A stiff shell cups the outside of the wearer's left thigh. This padding closes the ring round the inside, under a cloth cover that takes all the pull.

Datum: the cuff's upright axis. Angles run from the thigh's outside by way of the rear; heights are above the knee axis.

- The shell ends at 96° and at 280°. It is 67 mm high at the first end and 98 mm at the second; its inside radius is 79 mm.
- A 4 mm foam liner covers the shell's inside and reaches 2° beyond it at each end, to 98° and 278°.
- Sewn on the cover near the rear: a strap 38 mm wide, centred at 156 mm, from 116° to 143°.
- Sewn on the cover at 266°: a lace clip, 22 mm wide, centred at 138 mm. It is 48 mm high on the side toward the inner thigh and 72 mm on the side toward the shell's end at 280°.
- Neither may press into the thigh.
- The inner thighs pass close to each other in walking, so keep the padding low there.
- Sweat, rain, daily flexing.
- 200 of these a year.

As the cover takes the pull, this piece only has to cushion. I use 4 mm foam, cut flat on the laser and rolled to a 79 mm outer radius, so it continues the line of the shell's inside.

It runs from 100° to 276° and leaves a 2° gap, or 2.7 mm, to the shell's liner at each end, so the cuff can be drawn about 5 mm tighter before the edges meet.

The height follows what sits on it. Under the strap it is 100 to 105 mm high, to spread the strap's pull well beyond its 38 mm. Across the inner thigh it narrows from about 95 to 51 mm, as the legs pass each other there. Toward the front it grows again to about 66 mm, which backs all but the corners of the lace clip's taller side. Toward the ends both edges draw in by 5 mm. That alone would leave the corners there sharp, and nearly square at the front, so the laser's outline also rounds all four to a 5 mm radius, and they don't dig in when the thigh swells.

CAD program (CadQuery, mm):

```python
"""Left thigh band. The origin is on the knee's axis: X points forward, Y to the thigh's outside and Z up. The cuff's upright axis stands at x = 5, y = -90."""

import math
import cadquery as cq

SHELL_T = 2
PAD_T = 4
PAD_CORNER_R = 5  # keeps the corners from digging into the thigh
CUFF_X, CUFF_Y, CUFF_RADIUS = 5, -90, 81
BAND = [(100, 86, 194), (150, 90, 188), (210, 112, 166), (250, 112, 162), (276, 100, 176)]


def sin(angle):
    return math.sin(math.radians(angle))


def cos(angle):
    return math.cos(math.radians(angle))


def between(rows, at):
    """The values of a table of rows at a point between two of them."""
    a, b = next(((a, b) for a, b in zip(rows, rows[1:]) if at <= b[0]), rows[-2:])
    return [u + (v - u) * (at - a[0]) / (b[0] - a[0]) for u, v in zip(a[1:], b[1:])]


def on_cuff(angle, z, out=0):
    """A point on the cuff's shell, or out from it."""
    radius = CUFF_RADIUS + out
    return cq.Vector(CUFF_X - radius * sin(angle), CUFF_Y + radius * cos(angle), z)


def rolled(edges, first, last, out, thickness, corner=7):
    """Sheet rolled round the cuff from one angle to another; edges gives its lower and upper z at an angle."""
    count = round((last - first) / 8)
    sections = []
    for k in range(count + 1):
        angle = first + (last - first) * k / count
        low, high = (sum(z) / 3 for z in zip(*(edges(angle + a) for a in (-10, 0, 10))))
        back = corner * ((k in (0, count)) + (k in (1, count - 1)) / 7)
        rim = ((low + back, out - thickness - 1), (low + back, out + 1), (high - back, out + 1), (high - back, out - thickness - 1))
        sections.append(cq.Wire.makePolygon([on_cuff(angle, z, off) for z, off in rim], close=True))

    # the ring's seam lies just before the sheet's first end
    seam = (-sin(first - 10), cos(first - 10), 0)
    ring = (
        cq.Workplane(cq.Plane((CUFF_X, CUFF_Y, 0), seam, (0, 0, 1)))
        .circle(CUFF_RADIUS + out)
        .circle(CUFF_RADIUS + out - thickness)
        .extrude(300, both=True)
    )
    return cq.Workplane(obj=cq.Solid.makeLoft(sections)).intersect(ring)


result = (
    rolled(lambda angle: between(BAND, angle), BAND[0][0], BAND[-1][0], -SHELL_T, PAD_T, 5)
    .faces("%PLANE")
    .edges()
    .filter(lambda edge: edge.Length() < PAD_T + 1)  # the short edges, through the foam
    .fillet(PAD_CORNER_R)
)
```
